Twelve small holders on each stand, 180 a year, carry the plastic sheets that close the sides of its cage. Each links a post to the edge of a sheet. Take the post's slot as zero: it accepts an M6 screw with a slot nut and runs 12.5 mm from the post's edge. The sheet begins at 18.5 mm and has a 6.6 mm hole at 32 mm. The face of the post and the face of the sheet lie in one plane. Six holders share a sheet of 3.8 kg, so each carries about 6 N. Levers swing further inside the cage, and hands reach past the holders during service. The air may be damp.

Since post and sheet share one plane, the tab can stay flat: no bend and no spacer. It is laser-cut from 3 mm 6061 sheet, which nests well at 180 a year.

Two 6.6 mm holes lie 32 mm apart, one for the slot nut and one for a through screw with a lock nut. The outline is 55 × 40 mm. It runs 11 mm past the first hole and 12 mm past the second, enough for a 10.5 mm screw head. The 40 mm width steadies the sheet's edge against tilting. It doesn't spread the clamping: through 3 mm of plate the pressure of a 10 mm nut widens to about 16 mm at most, and on the other side the screw's head bears straight on the soft sheet. So the lock nut is tightened only until the sheet sits snug; its locking insert keeps it there.

Six newtons at 32 mm is only 0.2 N m, so strength doesn't set the thickness. Corners of 10 mm radius, tumbling and anodising leave no sharp edge for a passing hand.

The part in build123d (millimetres):

```python
"""Guard tab."""

from functools import cache
from build123d import *

GUARD_T = 3
TAB_REACH = 32
CUT = Mode.SUBTRACT
CLEAR = {3: 3.4, 4: 4.5, 5: 5.5, 6: 6.6, 8: 9}


def both(value):
    return (-value, value)


def flat_plate(xs, ys, thickness, holes=(), d=CLEAR[6], corner=2):
    with BuildSketch() as outline:
        with Locations((sum(xs) / 2, sum(ys) / 2)):
            RectangleRounded(xs[1] - xs[0], ys[1] - ys[0], corner)
        for hole in holes:
            with Locations(hole):
                Circle(d / 2, mode=CUT)
    extrude(outline.sketch, thickness)


@cache
def make_guard_tab():
    with BuildPart() as tab:
        flat_plate((-11, TAB_REACH + 12), both(20), GUARD_T, [(0, 0), (TAB_REACH, 0)], corner=10)
    return tab.part


result = make_guard_tab()
```
